The palm of a life-size display hand on a robot arm holds four fingers, a thumb and 0.25 kg of payload, and should look human; five are made a year. Measured from the wrist joint's centre, a 36 mm spigot, 8 mm long, enters its heel from 8 mm ahead, and the finger joints lie 101.5, 103, 104.6 and 106.5 mm ahead at heights of 26, 6.5, −14.5 and −37.5 mm, leaning toward the thumb's side by 1, 3.5, 4 and 8°. Each finger has a 15 mm ball that bends 85° inward and 42° back, on a peg 7.85 mm thick reaching 15 mm back from its joint; the thumb joint, 70.5 mm ahead, 20 mm out of the palm and 38 mm up, has a 19 mm ball and a like peg reaching back 17 mm, leans 4° upward, and from there folds 85° across the palm and swings 6° the other way.

A hand has hardly a flat or round surface, so this can't be turned. I copy-mill it from a beech block on both faces and drill the peg holes in a jig, since their angles set how the fingers stand.

The front is cut at 4.5°, which follows the finger joints and stays about 4 mm behind them. Each finger gets a cup of 8 mm radius round its 7.5 mm ball, cut open on the palm's side; with a closed rim the finger couldn't bend to 85°. The holes are 8 mm wide and go 7.5 mm beyond the cup, with half a millimetre of room for glue under the peg.

The thumb's side swells to 28 mm out of the middle plane, so that its joint has wood behind it, and a hollow beside the joint gives the thumb its way across. The heel has a 36 mm socket, 8.5 mm deep, a broad glued joint for the whole hand's load.

The model, in build123d:

```python
"""Palm."""

import math
from bisect import bisect
from functools import cache
from build123d import *

HEEL, HEEL_SPIGOT = 8, (36, 8)
FINGER = dict(ball=7.5, body=7.9, cup=8, rim=4, eye=5, thick=4, dowel=8, grip=7, hole=2, pin_l=14)
THUMB = dict(ball=9.5, body=9.9, cup=10, rim=5, eye=5, thick=4, dowel=8, grip=7, hole=2, pin_l=18)
GLUE_ROOM = 0.5
LONG_PHALANX = 30.5
SHORT_PHALANX = 23
PALM_SECTIONS = {  # (y, z) round each section, from the little finger's edge over the palm to the back
    8: [(0, -23), (9, -21), (16, -16), (21, -9), (23, 0), (21, 9), (16, 16), (9, 21), (0, 23), (-11, 20), (-20, 11), (-23, 0), (-20, -11), (-11, -20)],
    18: [(1, -31), (11, -28), (18, -20), (22, -10), (24, 2), (24, 13), (20, 23), (13, 29), (4, 31), (-10, 26), (-19, 14), (-22, 0), (-19, -15), (-11, -27)],
    30: [(1, -39), (11, -35), (17, -24), (19, -11), (22, 3), (26, 16), (25, 29), (18, 37), (8, 39), (-8, 31), (-17, 17), (-19, 0), (-17, -18), (-10, -33)],
    43: [(1, -44), (10, -40), (15, -28), (14, -12), (16, 5), (25, 19), (28, 33), (23, 42), (13, 44), (-5, 35), (-15, 20), (-17, 0), (-15, -21), (-9, -38)],
    55: [(0, -46), (9, -42), (12, -30), (11, -12), (11, 8), (19, 22), (28, 34), (26, 44), (16, 47), (-2, 38), (-13, 23), (-15, 0), (-13, -23), (-8, -40)],
    64: [(0, -47), (8, -43), (11, -30), (9, -12), (9, 9), (15, 23), (27, 34), (26, 44), (16, 47), (-1, 39), (-12, 25), (-14, 0), (-12, -24), (-8, -43)],
    86: [(0, -47), (7, -44), (10, -31), (9, -12), (8, 8), (9, 20), (9, 29), (7, 35), (0, 38), (-7, 35), (-11, 24), (-12, 0), (-11, -25), (-7, -43)],
    104: [(0, -47), (7, -44), (10, -30), (10, -12), (10, 8), (10, 20), (9, 29), (7, 35), (0, 38), (-7, 35), (-10, 24), (-10, 0), (-10, -25), (-7, -44)],
}
PALM_STEP = 4  # between the lofted sections
KNUCKLE_X, KNUCKLE_SLANT = 99.5, 4.5  # the face that the fingers stand on
FINGERS = {  # height on the palm, splay, lengths of the two inner segments
    "index": (26, 1, LONG_PHALANX, SHORT_PHALANX),
    "middle": (6.5, 3.5, LONG_PHALANX, LONG_PHALANX),
    "ring": (-14.5, 4, LONG_PHALANX, SHORT_PHALANX),
    "little": (-37.5, 8, SHORT_PHALANX, SHORT_PHALANX),
}
THUMB_AT = (70.5, 20, 38)
THUMB_SPLAY = 4
THUMB_BACK = -6
BOTTOM = (Align.CENTER, Align.CENTER, Align.MIN)
TOP = (Align.CENTER, Align.CENTER, Align.MAX)
X, Y, Z = Vector(1, 0, 0), Vector(0, 1, 0), Vector(0, 0, 1)


def frame(at=(0, 0, 0), z=Z, x=None):
    """The place at a point whose Z axis runs along z."""
    return Location(Plane(at, x_dir=x, z_dir=z))


def bore(d, depth):
    """A hole down the -Z of each current place."""
    Cylinder(d / 2, depth, align=TOP, mode=Mode.SUBTRACT)


def knuckle_cup(joint, reach):
    """At each current place: the cup of a knuckle, open toward +Y, where the next segment bends to."""
    Sphere(joint["cup"], mode=Mode.SUBTRACT)
    Cylinder(joint["cup"], reach, align=BOTTOM, rotation=(-90, 0, 0), mode=Mode.SUBTRACT)


def eased(table, x):
    """The outline at x, on curves that pass through the table's sections and never overshoot them."""
    stations, rows = list(table), [[v for point in row for v in point] for row in table.values()]
    rates = [[(v - u) / (b - a) for u, v in zip(p, q)] for a, b, p, q in zip(stations, stations[1:], rows, rows[1:])]
    slopes = [rates[0], *([2 * p * q / (p + q) if p * q > 0 else 0 for p, q in zip(a, b)] for a, b in zip(rates, rates[1:])), rates[-1]]
    k = min(bisect(stations, x), len(stations) - 1) - 1
    h = stations[k + 1] - stations[k]
    t = (x - stations[k]) / h
    row = [(1 + 2 * t) * (1 - t) ** 2 * a + t * (1 - t) ** 2 * h * p + t * t * (3 - 2 * t) * b + t * t * (t - 1) * h * q for a, b, p, q in zip(rows[k], rows[k + 1], slopes[k], slopes[k + 1])]
    return [Vector(x, y, z) for y, z in zip(row[::2], row[1::2])]


KNUCKLE_FACE = frame((KNUCKLE_X, 0, 0), (math.cos(math.radians(KNUCKLE_SLANT)), 0, math.sin(math.radians(KNUCKLE_SLANT))))
KNUCKLES = {name: frame((KNUCKLE_X + FINGER["rim"] - z * math.tan(math.radians(KNUCKLE_SLANT)), 0, z), X, -Z) for name, (z, *_) in FINGERS.items()}
FINGER_ROOTS = {name: KNUCKLES[name] * Rot(0, -splay, 0) for name, (_, splay, *_) in FINGERS.items()}
THUMB_KNUCKLE = frame(THUMB_AT, X, -Y)
THUMB_ROOT = THUMB_KNUCKLE * Rot(THUMB_SPLAY, 0, 0)
THUMB_SPREAD = THUMB_ROOT * Rot(-THUMB_BACK, 0, 0)
THUMB_REACH = 30  # of the hollow that the thumb folds into


@cache
def palm_blank():
    outlines = [eased(PALM_SECTIONS, x) for x in range(min(PALM_SECTIONS), max(PALM_SECTIONS) + 1, PALM_STEP)]
    with BuildPart() as blank:
        loft([Face(Wire(Edge.make_spline(points, periodic=True, parameters=list(range(len(points) + 1))))) for points in outlines])
        with Locations(KNUCKLE_FACE):
            Box(120, 120, 30, align=BOTTOM, mode=Mode.SUBTRACT)
    return blank.part


with BuildPart() as palm:
    add(palm_blank())
    with Locations(*KNUCKLES.values()):
        knuckle_cup(FINGER, 2 * FINGER["body"])
    with Locations(THUMB_KNUCKLE):
        knuckle_cup(THUMB, THUMB_REACH)
        Cylinder(THUMB["cup"], THUMB_REACH, align=BOTTOM, mode=Mode.SUBTRACT)
        Box(2 * THUMB["cup"], THUMB_REACH, THUMB_REACH, align=(Align.CENTER, Align.MIN, Align.MIN), mode=Mode.SUBTRACT)
    with Locations(THUMB_SPREAD):
        Cylinder(THUMB["cup"], THUMB_REACH, align=BOTTOM, mode=Mode.SUBTRACT)
    for joint, roots in ((FINGER, FINGER_ROOTS.values()), (THUMB, [THUMB_ROOT])):
        with Locations(*roots):
            bore(joint["dowel"], joint["cup"] + joint["grip"] + GLUE_ROOM)
    with Locations(frame((HEEL, 0, 0), -X)):
        bore(HEEL_SPIGOT[0], HEEL_SPIGOT[1] + GLUE_ROOM)

result = palm.part
```
